At each corner of a pallet shuttle a level shelf carries a guide roller that steers along the rail. Distances run outward from the side plate's outer face and inward from the end plate's inner face. The roller's post, with a foot 25 mm across and an M8 bolt, stands at 89 out and 45 in; it must shift 4 mm each way across the lane and come off sideways. Its roller may be pushed with 1.7 kN, 34 mm above the level of the shelf's underside. A vertical guide pin, 24.7 mm thick, moves through at 24 out and 40 in. A sensor housing hangs below on two M5 screws, 53 and 95 out, 9 in. The rail's web runs 120 out. Both hands are needed, 1200 shelves a year in all.

The roller's push bends the shelf where it leaves the side plate, so thickness matters most. I take 8 mm S235, laser-cut, and weld it along both the side plate and the end plate.

The narrowest section lies at the guide pin's 30 mm hole, where 49 mm of the 79 mm width remains. 1.7 kN acting 30 mm above the plate's middle gives 51 N m there, or 98 MPa, even if the end plate's weld is left out of account.

The shelf reaches 106 mm out, 14 short of the rail. The roller's slot is 9 mm wide and open at the outer edge: it gives the 4 mm of setting each way, and with the bolt slackened the post slides straight out. The pin has over 2 mm all round in its hole. Since the blank is flat, turning it over makes the other hand.

The model, in CadQuery:

```python
"""Corner shelf. From the side plate (x = 0) and the end plate (y = 0); it is turned over for the other hand."""

import cadquery as cq

LENGTH = 1100
BODY_W = 750
END_T = 5
SHELF_T = 8
END_Y, SIDE_X = LENGTH / 2, BODY_W / 2
INNER_Y = END_Y - END_T
SHELF_W, SHELF_L = 106, 79
PIN_WINDOW = 30
HOUSING_X = 449
HOUSING_SCREWS, HOUSING_SCREW_Y = 42, 14
PIN_X = 399
PIN_Y = 505
GUIDE_ROLLER_X = 464
GUIDE_ROLLER_Y = 500
GUIDE_SETTING = 4  # a guide roller is set to the rails, so far each way
CLEAR = {3: 3.4, 4: 4.5, 5: 5.5, 6: 6.6, 8: 9, 10: 11, 12: 13.5}


def pair(distance):
    return (-distance / 2, distance / 2)


slot_length = 2 * (SIDE_X + SHELF_W - GUIDE_ROLLER_X + GUIDE_SETTING) + CLEAR[8]

shelf = (
    cq.Workplane("XY")
    .center(SHELF_W / 2, -SHELF_L / 2)
    .rect(SHELF_W, SHELF_L)
    .extrude(SHELF_T / 2, both=True)
    .edges("|Z and >X and <Y")
    .fillet(8)
    .faces(">Z")
    .workplane(origin=(0, 0, 0))
    .pushPoints([(PIN_X - SIDE_X, PIN_Y - INNER_Y)])
    .hole(PIN_WINDOW)
    .pushPoints([(HOUSING_X - SIDE_X + x, END_T - HOUSING_SCREW_Y) for x in pair(HOUSING_SCREWS)])
    .hole(CLEAR[5])
    .pushPoints([(SHELF_W, GUIDE_ROLLER_Y - INNER_Y)])
    .slot2D(slot_length, CLEAR[8])  # open, so that the roller slides out
    .cutBlind(-SHELF_T)
)

result = shelf
```
